A 200 mm wheel stops a sloping drum from creeping downhill, and this fixed part is its axle. Heights are from the top of a 20 mm foot plate with a 50 mm bore, to which it is fixed for good. The drum pushes sideways with up to 3.6 kN, as far out as 159 mm. Two taper roller bearings of 40 mm bore with a spacer between take the length from 94.75 to 150.75 mm; a KM7 nut (M35 x 1.5, 8 mm thick) clamps them. A seal runs on 50 mm diameter between 84 and 93 mm. The wheel starts at 82 mm and its closed cap lies at 162.5 mm. Both bearings must be greased from outside, in dust, with the wheel in place. 80 are needed a year.

The weakest loaded section is the 40 mm bearing seat at its shoulder: 3.6 kN x 64 mm = 0.23 kN m, or about 37 MPa with the grease bore taken out. S355 bar is ample and welds well to the foot.

The pin is turned in two settings, spigot first. A 49.5 mm spigot, 18 mm long, centres it in the foot, and a 90 mm post gives a broad shoulder to weld round. Above come the 50 mm seal track, the shoulder for the first bearing, the seat, a thread relief and the M35 thread. The top ends at 160 mm, 2.5 mm under the cap.

A 10 mm bore runs down from the top and meets a cross hole at 62 mm, tapped M10 x 1 for a nipple. Grease comes out above the bearings and works down through both.

CAD program (OpenSCAD, mm):

```openscad
// Thrust pin.

$fn = 96;

WHEEL_H = 80;
WHEEL_Z = 82;
POST_D = 90;
SPIGOT_D = 50;
SPIGOT_L = 18;
TAPER_BORE = 40;
TAPER_T = 19.75;
CONE_B = 18;
SEAL_SHAFT = 50;
CUP_Z = 11;
SPACER_L = 20;
GREASE_D = 10;
NIPPLE_Z = 62;
NIPPLE_TAP = 10;
NUT_THREAD = 35;
CONE_Z = CUP_Z + TAPER_T - CONE_B;
STACK_TOP = CUP_Z + 2 * TAPER_T + SPACER_L;
NUT_Z = STACK_TOP - TAPER_T + CONE_B;
eps = 0.01;

// A solid of revolution about z from [diameter, z] corners.
module turned(profile) {
    rotate_extrude()
        polygon([for (p = profile) [p[0] / 2, p[1]]]);
}

PIN_THREAD_Z = WHEEL_Z + NUT_Z;
PIN_TOP = WHEEL_Z + WHEEL_H - 2;
PIN_RELIEF = [NUT_THREAD - 2.4, PIN_THREAD_Z - 3, PIN_THREAD_Z];  // diameter, from, to
PIN_PROFILE = [
    [0, -SPIGOT_L],
    [SPIGOT_D - 2.5, -SPIGOT_L],
    [SPIGOT_D - 0.5, 1 - SPIGOT_L],
    [SPIGOT_D - 0.5, 0],
    [POST_D, 0],
    [POST_D, WHEEL_Z - 6],
    [POST_D - 4, WHEEL_Z - 4],
    [SEAL_SHAFT, WHEEL_Z - 4],
    [SEAL_SHAFT, WHEEL_Z + CONE_Z - 2],
    [SEAL_SHAFT - 1.5, WHEEL_Z + CONE_Z],
    [TAPER_BORE - 0.02, WHEEL_Z + CONE_Z],
    [TAPER_BORE - 0.02, PIN_RELIEF[1] - 1],
    [TAPER_BORE - 2, PIN_RELIEF[1]],
    [PIN_RELIEF[0], PIN_RELIEF[1]],
    [PIN_RELIEF[0], PIN_RELIEF[2]],
    [NUT_THREAD, PIN_RELIEF[2]],
    [NUT_THREAD, PIN_TOP - 1],
    [NUT_THREAD - 2, PIN_TOP],
    [0, PIN_TOP]
];
GREASE_DEPTH = PIN_TOP - NIPPLE_Z + 6;
NIPPLE = [0, -POST_D / 2, NIPPLE_Z];

module pin() {
    difference() {
        turned(PIN_PROFILE);

        translate([0, 0, PIN_TOP - GREASE_DEPTH])
            cylinder(d = GREASE_D, h = GREASE_DEPTH + eps);

        translate(NIPPLE)
            rotate([-90, 0, 0]) {
                translate([0, 0, -eps])
                    cylinder(d = 10, h = NIPPLE_TAP + eps);
                cylinder(d = 9, h = POST_D / 2);
            }
    }
}

pin();
```
